Please design the trim panel that fills the hollow in the left side of a small quadcopter's body. Datum: the craft's centre, with x to the left, y rearward and z up from the ground.

The body's side runs straight from x = 17.3 at y = -43.3 to x = 22.6 at y = 9.6, and flares into shoulders beyond both ends. It leans inward 2 degrees above and below the seam at z = 42. Two stacked lugs stand out from it, together from z = 40.8 to 45.8, with rounded ends of up to 2.3 mm radius about x = 24.3, y = -12.5. A hole there takes a 1.7 x 6 mm self-tapping screw from below.

The panel must hang in place before that screw is driven. Loads are handling and landing shocks of 270 m/s². We need 50,000 a year.

The panel carries only its own weight in a shock, so it is a hollow ABS moulding with a 1.1 mm wall. Its section is a bulging oval, widest at z = 41. Near the screw it stands about 8.5 mm out from the body. Its inner edges follow the body's side with a 0.15 mm gap, including the 2 degree lean.

To hang by itself it forks round the lugs. A boss ends under them at z = 40.8, and a finger 5 mm wide and 1.3 mm thick passes over them at z = 45.9. That leaves 0.1 mm over the 5.0 mm stack.

The boss has a 3.7 mm well for the screw's head, with a 1.2 mm floor. After floor and lower lug, 3.6 mm of the 6 mm screw is left for the upper lug.

The model, in CadQuery:

```python
"""Left waist panel. Its boss and a finger fork round the shells' lugs, so that it hangs there until its screw is in."""

import math
import cadquery as cq

WALL = 1.1
SEAM = 42
SIDE_DRAFT = 2
BODY_PLAN = [(20.5, -87, 8), (26, -88.6, 1.5), (26.8, -52, 2), (17.3, -43.3, 0.5), (22.6, 9.6, 0.5), (40.2, 23.5, 2), (41.2, 42, 60), (40, 61.5, 2), (29.5, 65.6, 12), (22.5, 73, 1.5)]
CLEAR_R = 0.98
WELL_R = 1.85
WAIST_SCREW = (24.3, -12.5)
LUG_T, UPPER_LUG_T = 1.2, 3.8
PANEL_ROWS = [(-54, 13, 21.8, 24.5, 50), (-14, 16.2, 28.8, 22.8, 52.4), (25, 19.3, 34.4, 22.8, 53.4)]
PANEL_WIDEST = 41
PANEL_GAP = 0.15


def slope(degrees):
    return math.tan(math.radians(degrees))


def both_x(half):
    """An outline from its +x half."""
    return [*half, *((-x, *rest) for x, *rest in reversed(half) if x)]


def outline(points, z, inset):
    """A closed wire through an anticlockwise outline (x, y, corner radius), moved inward."""
    spots = [cq.Vector(p[0], p[1], 0) for p in points]
    ends = []
    for p, a, b, c in zip(points, spots[-1:] + spots[:-1], spots, spots[1:] + spots[:1]):
        come, go = (b - a).normalized(), (c - b).normalized()
        spread = 1 + come.dot(go)
        turn = come.cross(go).z / spread
        corner = b + cq.Vector(-come.y - go.y, come.x + go.x, 0) * (inset / spread)
        reach = (p[2] - math.copysign(1, turn) * inset) * abs(turn)
        start, end = corner - come * reach, corner + go * reach
        ends.append(((start.x, start.y), (end.x, end.y)))
    wire = cq.Workplane("XY", origin=(0, 0, z)).moveTo(*ends[-1][1])
    for start, end in ends:
        wire = wire.lineTo(*start).tangentArcPoint(end, relative=False)
    return wire.close().val()


def along(rows, at):
    """The row at any place, on smooth curves through the rows that never overshoot them."""
    rates = [[(v - u) / (b[0] - a[0]) for u, v in zip(a, b)] for a, b in zip(rows, rows[1:])]
    slopes = [rates[0], *([2 * p * q / (p + q) if p * q > 0 else 0 for p, q in zip(a, b)] for a, b in zip(rates, rates[1:])), rates[-1]]
    k = max(0, min(len(rows) - 2, sum(r[0] <= at for r in rows) - 1))
    h = rows[k + 1][0] - rows[k][0]
    t = (at - rows[k][0]) / h
    return [(1 + 2 * t) * (1 - t) ** 2 * a + t * (1 - t) ** 2 * h * p + t * t * (3 - 2 * t) * b + t * t * (t - 1) * h * q for a, b, p, q in zip(rows[k], rows[k + 1], slopes[k], slopes[k + 1])]


def stations(first, last, count):
    return [first + (last - first) * k / (count - 1) for k in range(count)]


def oval(wide, deep, fullness):
    """Thirteen points on half a superellipse."""
    turns = [math.pi * k / 12 for k in range(13)]
    reach = [(abs(math.cos(t)) ** fullness + abs(math.sin(t)) ** fullness) ** (-1 / fullness) for t in turns]
    return [(wide * r * math.cos(t), deep * r * math.sin(t)) for r, t in zip(reach, turns)]


def bow(points):
    """A spline closed by a straight line."""
    spots = [cq.Vector(*p) for p in points]
    return cq.Wire.assembleEdges([cq.Edge.makeSpline(spots, parameters=list(range(len(spots)))), cq.Edge.makeLine(spots[-1], spots[0])])


def panel_body(inset):
    sections = []
    for y in stations(PANEL_ROWS[0][0], PANEL_ROWS[-1][0], 5):
        _, centre, outer, bottom, top = along(PANEL_ROWS, y)
        sections.append(bow([(centre + x * (outer - centre - inset), y, PANEL_WIDEST + z * ((top - PANEL_WIDEST if z > 0 else PANEL_WIDEST - bottom) - inset)) for z, x in oval(1, 1, 2.2)]))
    return cq.Workplane(obj=cq.Solid.makeLoft(sections))


def panel_seat(side):
    """The body's side above or below the seam, which the waist panel butts on."""
    plan = both_x(BODY_PLAN)
    wires = [outline(plan, SEAM + side * rise, rise * slope(SIDE_DRAFT) - PANEL_GAP) for rise in (0, 25)]
    return cq.Workplane(obj=cq.Solid.makeLoft(wires, True))


def panel_well():
    x, y = WAIST_SCREW
    head = SEAM - LUG_T - 1.2
    well = cq.Solid.makeCone(WELL_R, WELL_R + (head - 10) * slope(0.6), head - 10, cq.Vector(x, y, head), cq.Vector(0, 0, -1))
    clearance = cq.Workplane("XY", origin=(x, y, head - 1)).circle(CLEAR_R).extrude(SEAM - LUG_T - head + 1)
    return cq.Workplane(obj=well).union(clearance)


x, y = WAIST_SCREW
top, half = SEAM - LUG_T, WELL_R + 1.1
boss = (
    cq.Workplane("XY", origin=(0, 0, 20))
    .polyline([(x - half, y - half), (x + 9, y - half - 0.2), (x + 9, y + half + 0.2), (x - half, y + half)])
    .close()
    .extrude(top - 20)
    .edges("|Z")
    .edges("<X")
    .fillet(half - 0.2)
)
root, tip = 2 * 7.1 * slope(2.5), 2 * 4.4 * slope(2.5)
finger = (
    cq.Workplane("YZ", origin=(x + 9, y, SEAM + UPPER_LUG_T + 0.75))
    .rect(5 + root, 1.3 + root)
    .workplane(offset=-11.5)
    .rect(5 - tip, 1.3 - tip)
    .loft(ruled=True)
)
first, last = PANEL_ROWS[0][0] + 1, PANEL_ROWS[-1][0] - 1
panel = (
    panel_body(0)
    .intersect(cq.Workplane("XY").box(50, last - first, 70, centered=False).translate((0, first, 0)))
    .cut(panel_body(WALL).cut(boss).cut(finger))
    .cut(panel_seat(1))
    .cut(panel_seat(-1))
    .cut(panel_well())
)

result = panel
```
